Inside the mesh tunnel of a rat trap, a long spring runs from the door to an anchor near the roof. Design the anchor.

- It spans the tunnel 16 mm below the roof, where the walls are 86 mm apart and lean 15.3° off upright.
- The walls have diamond openings, 8.8 mm high and 7.8 mm along the tunnel, with 0.9 mm strands between them.
- The spring's hook, of 0.9 mm wire and 9.4 mm across outside, must stay at the middle of the tunnel. It pulls toward the door with 10 to 17 N and never goes slack.
- The anchor is fitted from outside, when the walls are already standing, and must not slide out sideways.
- With the door open, at least 60 mm stays free between the spring and the floor, which is 90 mm below the roof.
- Outdoors, hosed down. Quantity: 3,000 a year.

A wire across the tunnel can use the mesh's own openings as its bearings. With 17 N in the middle of an 86 mm span it bends with 365 N·mm. In 3 mm wire that is 365 / 2.65 = 138 MPa, well under the 355 MPa of S355; in 2 mm wire it would be 465 MPa.

The middle is kinked 2.5 mm toward the door, and the spring's hook settles in the kink.

Both ends turn 90° toward the door at a radius of 3 mm and run on for 1.2 mm. From the bar's back to the end of the hook that is 5.7 mm, which just passes through a 7.8 mm opening. Once the spring draws the bar into the openings' front corners, the hooks lie outside the walls and the bar can't slide out. Nothing has to be bent after fitting.

The wire bender finishes it, with 0.3 mm chamfers on the ends, and it is zinc plated.

CAD program (CadQuery, mm):

```python
"""Spring bar."""

from math import cos, radians, sin, tan
import cadquery as cq

T = 0.5                     # the tunnel's pierced sheet
BEND_R = 0.5                # inside radius of its bend from roof to wall; tighter would craze the zinc
K = 0.38                    # place of the neutral layer in a bend
ROOF_X = 38
SLOPE = 15.3                # walls off upright
PITCH_X = 11
CHAMFER = 0.3                       # both ends of the bar
BAR_D, BAR_KINK, KINK_ANGLE = 3, 2.5, 45
BAR_TAIL = 1.2                      # the spring bar's hooks just pass through a diamond
BAR_COLUMN = 10                     # the diamond that it lies in


def sind(angle):
    return sin(radians(angle))


def cosd(angle):
    return cos(radians(angle))


def tand(angle):
    return tan(radians(angle))


OUT_R = BEND_R + T
WALL_U = ROOF_X + radians(90 - SLOPE) * (BEND_R + K * T)   # where the wall begins in the flat mesh
BAR_X = ROOF_X + (OUT_R - T / 2) * cosd(SLOPE) + (BAR_COLUMN * PITCH_X / 2 - WALL_U) * sind(SLOPE)
KINK_X = BAR_KINK / tand(KINK_ANGLE) + 2 * BAR_D * tand(KINK_ANGLE / 2)
BEND_X, BEND_Y = BAR_D * sind(KINK_ANGLE), BAR_D * (1 - cosd(KINK_ANGLE))
HOOK_X = BAR_X + T
END_X, END_Y = HOOK_X + BAR_D, -BAR_D - BAR_TAIL


def bar_path():
    """Across the tunnel, kinked toward the door; the spring draws its hooked ends forward, outside the walls."""
    return (
        cq.Workplane("XY")
        .moveTo(-END_X, END_Y)
        .lineTo(-END_X, -BAR_D)
        .tangentArcPoint((-HOOK_X, 0), relative=False)
        .lineTo(-KINK_X, 0)
        .tangentArcPoint((-KINK_X + BEND_X, -BEND_Y), relative=False)
        .lineTo(-BEND_X, -BAR_KINK + BEND_Y)
        .tangentArcPoint((0, -BAR_KINK), relative=False)
        .tangentArcPoint((BEND_X, -BAR_KINK + BEND_Y), relative=False)
        .lineTo(KINK_X - BEND_X, -BEND_Y)
        .tangentArcPoint((KINK_X, 0), relative=False)
        .lineTo(HOOK_X, 0)
        .tangentArcPoint((END_X, -BAR_D), relative=False)
        .lineTo(END_X, END_Y)
        .wire()
    )


result = (
    cq.Workplane("ZX", origin=(-END_X, END_Y, 0))
    .circle(BAR_D / 2)
    .sweep(bar_path(), clean=False)
    .faces("<Y")
    .edges()
    .chamfer(CHAMFER)
)
```
